A pole-mounted fuse cutout hangs from its bracket by this one part, which grows out of the back of a porcelain insulator.

- The insulator leans 20° forward. Datum: the middle of its axis.
- Its cavity is 30 mm in diameter, square to the axis, and opens to the rear. The floor lies 7 mm in front of the axis and the insulator's rear face 44 mm behind it. Two blind flutes in the cavity's wall, 3.5 mm deep, lock the cement against pull and twist.
- The part must stay at least 2 mm clear of the porcelain, and must not pull or twist out.
- The bracket has a level face and one 1/2 inch bolt, which stands 97 mm behind the datum, measured level.
- Loads: the cutout's weight, up to 7.5 kg, and 200 N downward from a tool, up to 215 mm in front of the datum, measured level.
- Outdoors for 30 years without maintenance.
- 100,000 are needed a year.

The part has to turn a leaning cavity into a level seat and carry the whole cutout as a cantilever. It is forged in S355 steel, drilled and hot-dip galvanised.

A 20 mm shank leaves 5 mm all round in the cavity for sulfur cement. Two notches, 1.5 mm deep, key into the cement against pull and twist. The coned end stops 3.5 mm short of the floor.

Behind the insulator the shank flattens into a lug, 32 mm wide and 9.5 mm thick, set at 20° so that it lies level on the bracket. Its edges slope 27°: 20° for the lean and 7° of draft for the dies. A 14.3 mm hole takes the bolt.

The bracket props the lug in front of its bolt, so bending peaks before the hole, at most 90 mm behind the datum. Even with the weight taken at the tool, (200 + 74) × 0.305 = 84 Nm. On about 425 mm³ that is roughly 200 MPa, against 355 MPa yield.

The model, in build123d:

```python
"""Centre insert, drawn with the insulator upright: z up along its axis from the datum, x to the front.
The lug comes level when the insulator leans forward."""

from build123d import *

LEAN = 20
CAVITY_X = 7
CEMENT_BED = 4
NOTCH_AT = 14
NOTCH_R = 20
NOTCH_DEPTH = 1.5
STEM_D, STEM_END, STEM_KNEE = 20, -58, -76
LUG_W, LUG_T, LUG_L, KNEE_T = 32, 9.5, 42, 13
LUG_HOLE, LUG_HOLE_AT = 14.3, 26  # for the 1/2 inch bolt of a NEMA cutout bracket
LUG = Location((STEM_KNEE, 0, 0), (0, -LEAN, 0))


def outline(*corners):
    with BuildSketch() as sketch:
        Polygon(*[c[:2] for c in corners])
        for x, y, radius in (c for c in corners if len(c) > 2):
            fillet(sketch.vertices().sort_by_distance((x, y, 0))[0], radius)
    return sketch.sketch


def rod(diameter, start, end, plane=Plane.XY, at=(0, 0)):
    """A cylinder square to a plane, between two heights."""
    return plane * Pos(*at) * Solid.make_cylinder(diameter / 2, end - start, Plane.XY.offset(start))


def keyed_shank(diameter, length):
    """A rod along z with two forged notches that key into the cement."""
    with BuildPart() as part:
        add(rod(diameter, 0, length))
        with BuildSketch(Plane.XZ):
            with Locations((0, NOTCH_AT)), GridLocations(diameter + 2 * (NOTCH_R - NOTCH_DEPTH), 0, 2, 1):
                Circle(NOTCH_R)
        extrude(amount=diameter, both=True, mode=Mode.SUBTRACT)
    return part.part


def centre_forging():
    """Its lug lies level on the bracket."""
    foot = CAVITY_X - CEMENT_BED - 1
    with BuildPart() as lug:
        with BuildSketch():
            add(outline((-LUG_L, -LUG_W / 2, 10), (0, -LUG_W / 2, 5), (0, LUG_W / 2, 5), (-LUG_L, LUG_W / 2, 10)))
        extrude(amount=LUG_T / 2, taper=LEAN + 7)
        mirror(about=Plane.XY)
    with BuildPart() as part:
        for plane, width, height in ((Plane.YZ.offset(STEM_END), STEM_D, STEM_D), (Plane.YZ.offset(STEM_KNEE), LUG_W - 4, KNEE_T),
                                     (Plane(LUG * Plane.YZ.offset(-10).location), LUG_W - 4, LUG_T - 2)):
            with BuildSketch(plane):
                Ellipse(width / 2, height / 2)
        loft(ruled=True)
        with Locations(Location((foot, 0, 0), (0, -90, 0))):
            add(keyed_shank(STEM_D, foot - STEM_END))
            Cone(0, STEM_D / 2, 1.5, align=(Align.CENTER, Align.CENTER, Align.MAX))
        add(LUG * lug.part)
    return part.part


with BuildPart() as part:
    add(centre_forging())
    with Locations(LUG * Pos(-LUG_HOLE_AT, 0, LUG_T)):
        Hole(LUG_HOLE / 2, 2 * LUG_T)

result = part.part
```
